- Shuts the spring chamber of a sprung push rod in an animatronic tail, and joins the rod to a ball end.
- It screws into a barrel of 32 outside diameter, threaded M27 x 2. Datum: the plug's inner face, 12 mm inside the barrel's mouth. A washer of 24 diameter pushes on that face.
- An 8 mm rod with a lock nut, 15 mm over its corners, stands 11.2 mm past the datum at rest. It comes 28 mm further when the link is pushed in.
- On the outer side, in line, is a ball end with a female M8 thread, 16 deep, and a thin lock nut.
- Load: 852 N, push or pull.
- It must be tightened by hand tools, and water must get out.
- 30 a year.

The rod's travel sets the length: 11.2 + 28 = 39.2 mm, so the pocket is 40 mm deep. At 17 mm wide it passes the nut and leaves a ring for the washer to push on. A floor of 4 mm closes it. I drill 34 mm deep at full width and bore the rest out flat: the drill's point is 5.1 mm long, and at full depth it would run through the floor into the stud.

The part is turned from C45 bar in one piece with its M8 stud, so nothing can work loose between pocket and ball end. The stud is 20 mm long with a relief of 6 mm diameter at its root. There 852 N gives 30 MPa.

The M27 thread is 8 mm long, followed by a 4 mm relief, so that the shoulder of the 32 mm body lands firmly on the barrel's mouth. That fixes the chamber's length, and with it the preload.

A 5 mm cross hole through the body takes a tommy bar for tightening. It opens into the pocket and drains that, but not the spring chamber: at rest the washer shuts the pocket's mouth, and the link lies level, with the barrel's 25 mm bore 4 mm lower than the pocket's wall. As drawn, the barrel has no drain of its own, and water stays in the chamber. So I ask the barrel's designer for a 5 mm hole, which must be there before the link is made: through one wall at mid length, which neither washer reaches, marked in line with the cross hole while the plug is tight. Both are turned to point down before the ball end's lock nut is tightened.

The model, in build123d:

```python
"""Link plug. Its face, z = 0, shuts the barrel's chamber; the pocket takes the rod's end when the link is pushed."""

import math
from typing import NamedTuple
from build123d import *

CHAMFER = 0.8


class RodEnd(NamedTuple):
    """A bought female rod end, bolted on a spacer so that its rod passes over the crank's shaft."""

    d: int  # bore of the ball, bolt, and thread of the rod
    ball: tuple  # diameter, width
    eye: tuple  # diameter, width
    reach: float  # from the ball's centre to the end of the shank
    shank: tuple  # diameter, length of its thread
    hexagon: tuple  # across flats, length
    engaged: float  # of the rod; half a turn sets the link's length
    jam_nut: float
    spacer: tuple  # diameter, length
    nose: float  # radius of a crank or lever round the bolt

    @property
    def rise(self):
        return self.spacer[1] + self.ball[1] / 2


M8_END = RodEnd(8, (15.88, 12), (22, 9), 36, (12.5, 16), (14, 5), 13, 4, (13, 10), 12)
PIN_D = M8_END.d
DIE_SPRING, LINK_TRAVEL = (24.4, 13.4, 104), 28  # ISO 10243 for a hole of 25: outside, inside, fitted length
BARREL_D = 32
BARREL_THREAD = (27, 2, 12)
BARREL_RELIEF = (24, 4)
PLUNGER_LENGTH, BARREL_POCKET, BARREL_FLOOR, TOMMY_HOLE = 139, 17, 4, 5
STUD_LENGTH, STUD_RELIEF = 20, (6, 2.5)
LARGE_WASHER = {6: (6.4, 18, 1.6), 8: (8.4, 24, 2), 10: (10.5, 30, 2.5)}  # ISO 7093
M8_NUT = 6.8
STANDING, HANGING = (Align.CENTER, Align.CENTER, Align.MIN), (Align.CENTER, Align.CENTER, Align.MAX)
CHAMBER = DIE_SPRING[2] + 2 * LARGE_WASHER[PIN_D][2]
POCKET_DEPTH = math.ceil(PLUNGER_LENGTH - M8_END.engaged - M8_NUT - CHAMBER + LINK_TRAVEL)

(thread_d, _, shoulder), back = BARREL_THREAD, POCKET_DEPTH + BARREL_FLOOR
with BuildPart() as plug:
    Cylinder(thread_d / 2, shoulder - BARREL_RELIEF[1], align=STANDING)  # M27 x 2
    Cylinder(BARREL_RELIEF[0] / 2, shoulder, align=STANDING)
    with Locations((0, 0, shoulder)):
        Cylinder(BARREL_D / 2, back - shoulder, align=STANDING)
    with Locations((0, 0, back)):
        Cylinder(STUD_RELIEF[0] / 2, STUD_RELIEF[1], align=STANDING)
    with Locations((0, 0, back + STUD_LENGTH)):
        Cylinder(PIN_D / 2, STUD_LENGTH - STUD_RELIEF[1], align=HANGING)  # M8
    rims = plug.edges().filter_by(GeomType.CIRCLE).group_by(Axis.Z)
    chamfer(rims[0] + rims[-1], CHAMFER)
    Cylinder(BARREL_POCKET / 2, POCKET_DEPTH, align=STANDING, mode=Mode.SUBTRACT)
    with Locations((0, 0, (shoulder + back) / 2)):
        Cylinder(TOMMY_HOLE / 2, 2 * BARREL_D, rotation=(0, 90, 0), mode=Mode.SUBTRACT)  # for a tommy bar; it also drains the pocket; the barrel still needs a drain of its own, marked in line with it

result = plug.part
```
